Design the support for a belt motor's mounting plate; four of them carry it at the corners of a rectangle, 84 × 44 mm.

They stand on an aluminium plate 10 mm thick, which has an M8 thread right through for each. Nothing may stick out below that plate. The motor's plate must lie 85 above it. It is 5 thick, and has 6.6 mm slots, so that the motor can be slid to tension the belt and then clamped from above with M6 × 16 screws.

The belt pulls the motor sideways, along the 44 mm side, with up to 210 N at a height of 102. The motor weighs 1.2 kg. If the supports give noticeably, the belt goes slack. They stand in a dry, closed housing, and we use 600 a year.

Stiffness against the belt matters here, and a plain round pillar gives it cheaply. I turn it from 12 mm drawn aluminium bar, 6061-T6, and work only the ends.

Each of the four takes 210 / 4 = 53 N. Clamped flat at both ends, a pillar bends by 53 × 85³ / (12 × 70,000 × 1,018) = 0.04 mm, which the belt won't notice. The stress is 53 × 42.5 / 170 = 13 MPa.

The lower end is an M8 stud 9.5 long, so it stays half a millimetre inside the plate. A relief behind the thread lets the 12 mm shoulder seat squarely, and that shoulder resists the bending once it is tight. Hand-tight isn't enough, and the round pillar gives a spanner no hold. So put an M6 screw with a nut on it into the upper thread, lock the nut against the pillar's top, turn the screw to 6 N m, and take both off again. The upper end is flat, at 85, with an M6 thread 14 deep. The screw reaches 11 into it through the motor's plate.

CAD program (OpenSCAD, mm):

```openscad
// Motor pillar.

$fn = 96;

PLATE_T = 10;
PILLAR_D = 12;
PILLAR_SPIGOT = 9.5;
PAN_Z = 645;
SHELL_T = 2;
HEAD_Z = PAN_Z + SHELL_T;
HEAD_TOP = HEAD_Z + PLATE_T;
MOTOR_Z = 742;

THREAD = 6;
THREAD_PITCH = 1;
STUD_D = 8;
STUD_PITCH = 1.25;
TOP_CHAMFER = 0.5;
SHOULDER_CHAMFER = 0.3;

eps = 0.01;

// Half section of a male thread from its shoulder at z = 0 down to its tip, with relief and chamfer.
function stud(d, pitch, length) =
    let (core = d / 2 - 0.75 * pitch, relief = max(2 * pitch, 2), c = 0.7 * pitch)
    [
        [core, 0],
        [core, -relief],
        [d / 2, -relief],
        [d / 2, c - length],
        [d / 2 - c, -length],
        [0, -length]
    ];

// A hole down from z = 0.
module hole(d, depth) {
    translate([0, 0, -depth])
        cylinder(d = d, h = depth + eps);
}

// A blind thread, drilled three pitches deeper.
module tapped(d, depth, pitch) {
    hole(d, depth);
    hole(d - pitch, depth + 3 * pitch);
}

module pillar(top, thread, pitch) {
    r = PILLAR_D / 2;
    difference() {
        rotate_extrude()
            polygon(concat(
                [
                    [0, top],
                    [r - TOP_CHAMFER, top],
                    [r, top - TOP_CHAMFER],
                    [r, SHOULDER_CHAMFER],
                    [r - SHOULDER_CHAMFER, 0]
                ],
                stud(STUD_D, STUD_PITCH, PILLAR_SPIGOT)
            ));
        translate([0, 0, top])
            tapped(thread, 2 * thread + 2, pitch);
    }
}

pillar(MOTOR_Z - HEAD_TOP, THREAD, THREAD_PITCH);
```
